- Insulates the end of a motor's stator stack and shapes the coils there; one at each end, 12,000 a year.
- Datum: end face of the stack, on the motor axis.
- Stack: 92 across, bore 53, 12 teeth 7.5 wide, slot bottoms 41 from the axis; holes 2.5 at radius 43.2, at 90°, 210° and 330°; a dowel groove 4.2 wide along its outside at 270°. Paper slot liners stand 2.3 proud.
- Rotor: 52 across, turning inside.
- Coils: 25 turns of 1.18 mm wire on each tooth, pulled tight by the winder.
- Rear end only: two fork terminals a tooth, feet 0.8 x 3.2 x 3, at radius 42.5, offset −4.6 and +7 from the tooth's middle. A circuit board lies 13 above the stack, with 2.2 holes at radius 42.8, at 0°, 150° and 240°.
- Front end only: slides past a 4 mm dowel at 270°, radius 44 outward, at assembly, and into a housing bore of 91.
- Windings reach 155 °C, at 230 V.

PPS with 40 % glass stays stiff at 155 °C and flows into thin walls, so the piece is injection moulded. One shape serves both ends: it has the terminal pockets and board posts for the rear and the dowel notch for the front, which saves a second mould.

Each tooth gets a crown of 3.6 mm radius, so the wire turns without a sharp edge. It starts 2.3 mm up, level with the liners. The crowns are hollow from below to keep the walls even. A lip 9.6 mm high holds the turns away from the rotor, and an outer wall 8.5 mm high holds them at the slot bottom. The 54 mm bore clears the rotor by 1 mm.

Three 2.25 mm pegs locate it on the stack. They are evenly spaced, so alone they also let the piece on turned by 120°, which puts the board in the wrong place at the rear, or the notch off the dowel at the front, where the rim then overlaps the dowel by 1 mm. The designer of the fixture that holds the stack for winding is therefore asked for a key 4 mm wide, reaching in to radius 44 and standing 3 mm past both ends of the stack. It lies in the stack's dowel groove and in the notches of both pieces, which are 4.2 mm wide and reach in to radius 43.8. A turned piece stops on the key before its pegs, 2.5 mm long, enter their holes. The wall thickens into pockets that grip the terminal feet. Three posts carry the board at 13 mm; their uneven angles let it fit only one way.

The model, in FreeCAD:

```python
"""End insulator. It lies on the end of the stack at z = 0: a crown and a lip on each tooth, a wall round the coils with pockets for the terminals, posts for the board."""

import math
import FreeCAD as App
import Part
from FreeCAD import Vector

FLANGE = 98
HALF = FLANGE / 2
TEETH = 12
DOWEL_D = 4
DOWEL_L = 5
DOWEL_ANGLE = 270
DOWEL_TIP = HALF - DOWEL_L
DOWEL_GROOVE_W, DOWEL_GROOVE_FLOOR = 4.2, DOWEL_TIP - 0.2
TOOTH_W = 7.5
TOOTH_ROOT = 41
PEG_AT = 43.2
PEG_D = 2.25
PEG_L = 2.5
PEG_ANGLES = (90, 210, 330)
LINER_PROUD = 2.3
CAP_D, CAP_T, CAP_BORE, CAP_WALL, CAP_WALL_H, CAP_LIP_T, CAP_LIP_H, CROWN_R, CROWN_HOLLOW = 90, 1.2, 54, 1.7, 8.5, 1.5, 9.6, 3.6, 4.1  # end insulator
POST_AT, POST_D, POST_H, POST_PIN_D, POST_PIN_L, POST_ANGLES = 42.8, 3.2, 13, 2, 3.8, (0, 150, 240)  # uneven, so that the board fits one way; they enter it before the terminals
TERMINAL_AT = 42.5
TERMINAL_T = 0.8
TERMINAL_W = 3.2
TERMINAL_FOOT = 3
POCKET_WALL = 1.1
WIRE_PITCH = 1.19
FIRST_ROW = 39.85
FIRST_LAYER = 4.6
LAYERS = (range(10), range(9, 0, -1), range(1, 7))  # the rows that each layer fills, counted from the yoke
Z = Vector(0, 0, 1)


def polar(radius, degrees):
    return Vector(radius * math.cos(math.radians(degrees)), radius * math.sin(math.radians(degrees)), 0)


TURNS = [(layer, FIRST_ROW - row * WIRE_PITCH, FIRST_LAYER + layer * WIRE_PITCH) for layer, rows in enumerate(LAYERS) for row in rows]
FORKS = (-TURNS[0][2], TURNS[-1][2])  # across the tooth, for the coil's start and finish
POSTS = [polar(POST_AT, a) for a in POST_ANGLES]
PEGS = [polar(PEG_AT, a) for a in PEG_ANGLES]


def drafted(profile, start, end, angle):
    """A profile extruded from z = start to z = end, its walls leaning in by the angle on the way. The profile is a function that gives the wire for an inset."""
    inset = (end - start) * math.tan(math.radians(angle))
    wires = [profile(0).translated(Z * start), profile(inset).translated(Z * end)]
    return Part.makeLoft(wires, True, True)


HALF_SLOT = 180 / TEETH


def polygon(apothem):
    """A wire with a flat towards each tooth."""
    corner = apothem / math.cos(math.radians(HALF_SLOT))
    points = [polar(corner, HALF_SLOT * (2 * i + 1)) for i in range(TEETH)]
    return Part.makePolygon(points + points[:1])


def rectangle(length, width):
    x, y = length / 2, width / 2
    return Part.makePolygon([Vector(x, -y, 0), Vector(x, y, 0), Vector(-x, y, 0), Vector(-x, -y, 0), Vector(x, -y, 0)])


def rounded_rectangle(length, width, radius):
    x, y = length / 2 - radius, width / 2 - radius
    centres = [(x, y), (-x, y), (-x, -y), (x, -y)]
    arcs = [Part.makeCircle(radius, Vector(cx, cy, 0), Z, 90 * i, 90 * i + 90) for i, (cx, cy) in enumerate(centres)]
    edges = []
    for arc, following in zip(arcs, arcs[1:] + arcs[:1]):
        edges += [arc, Part.makeLine(arc.valueAt(arc.LastParameter), following.valueAt(following.FirstParameter))]
    return Part.Wire(edges)


def round_teeth(shape):
    """A copy of the shape for each tooth."""
    return [shape.rotated(Vector(0, 0, 0), Z, i * 360 / TEETH) for i in range(TEETH)]


def dowel_groove(angle=DOWEL_ANGLE):
    groove = Part.Face(rounded_rectangle(DOWEL_D, DOWEL_GROOVE_W, 0.3)).extrude(Z * CAP_T)
    return groove.translated(Vector(DOWEL_GROOVE_FLOOR + DOWEL_D / 2, 0, 0)).rotated(Vector(0, 0, 0), Z, angle)


def crown_pockets():
    """The hollows under the end insulator's crowns."""
    length, width = TOOTH_ROOT - CAP_BORE / 2 - CAP_LIP_T, TOOTH_W - 2 * CAP_T
    pocket = drafted(lambda inset: rounded_rectangle(length - 2 * inset, width - 2 * inset, 1.2 - inset), 0, CROWN_HOLLOW, 12)
    return round_teeth(pocket.translated(Vector((TOOTH_ROOT + CAP_BORE / 2 + CAP_LIP_T) / 2, 0, 0)))


inner = CAP_BORE / 2
crown_start = inner + CAP_LIP_T / 2
left = Vector(crown_start, CROWN_R, LINER_PROUD)
right = Vector(crown_start, -CROWN_R, LINER_PROUD)
arc = Part.Arc(left, Vector(crown_start, 0, LINER_PROUD + CROWN_R), right).toShape()
crown = Part.Face(Part.Wire([arc, Part.makeLine(right, left)])).extrude(Vector(TOOTH_ROOT - inner, 0, 0))
tooth = Part.makeBox(TOOTH_ROOT - inner + CAP_LIP_T / 2, TOOTH_W, LINER_PROUD, Vector(inner, -TOOTH_W / 2, 0))
lip = drafted(lambda inset: rectangle(CAP_LIP_T - 2 * inset, TOOTH_W - 2 * inset), LINER_PROUD, CAP_LIP_H, 1.5)
lip = lip.translated(Vector(inner + CAP_LIP_T / 2, 0, 0))
tooth = tooth.fuse(crown).fuse(lip).removeSplitter()

cap = Part.makeCylinder(CAP_D / 2, CAP_T)
cap = cap.cut(Part.Face(polygon(TOOTH_ROOT)).extrude(Z * CAP_T))
cap = cap.cut(dowel_groove(180 - DOWEL_ANGLE))  # turned over at the front, it passes the dowel; at both ends it takes the winding fixture's key

wall = drafted(lambda inset: polygon(TOOTH_ROOT + CAP_WALL - inset), CAP_T, CAP_WALL_H, 0.8)
boss_t, boss_w = TERMINAL_T + 2 * POCKET_WALL, TERMINAL_W + 2 * POCKET_WALL
boss = drafted(lambda inset: rounded_rectangle(boss_t - 2 * inset, boss_w - 2 * inset, 0.5 - inset), CAP_T, CAP_WALL_H, 0.8)
bosses = [b for w in FORKS for b in round_teeth(boss.translated(Vector(TERMINAL_AT, w, 0)))]
wall = wall.fuse(bosses).removeSplitter()
wall = wall.cut(drafted(lambda inset: polygon(TOOTH_ROOT + inset), CAP_T, CAP_WALL_H, 0.8))

cap = cap.fuse(wall).removeSplitter()
cap = cap.fuse(round_teeth(tooth)).removeSplitter()
cap = cap.cut(crown_pockets())

terminal = Part.makeBox(TERMINAL_T, TERMINAL_W, TERMINAL_FOOT, Vector(TERMINAL_AT - TERMINAL_T / 2, -TERMINAL_W / 2, CAP_WALL_H - TERMINAL_FOOT))
cap = cap.cut([t for w in FORKS for t in round_teeth(terminal.translated(Vector(0, w, 0)))])

post = Part.makeCone(POST_D / 2 + 0.2, POST_D / 2, POST_H - CAP_T, Vector(0, 0, CAP_T))
pin = Part.makeCone(POST_PIN_D / 2, POST_PIN_D / 2 - 0.05, POST_PIN_L, Vector(0, 0, POST_H))
pin = pin.makeChamfer(0.5, [e for e in pin.Edges if e.CenterOfMass.z > POST_H + POST_PIN_L - 0.01])
post = post.fuse(pin)
peg = Part.makeCone(PEG_D / 2 - 0.15, PEG_D / 2, PEG_L, Vector(0, 0, -PEG_L))
cap = cap.fuse([post.translated(p) for p in POSTS] + [peg.translated(p) for p in PEGS]).removeSplitter()

result = cap
Part.show(result)
```
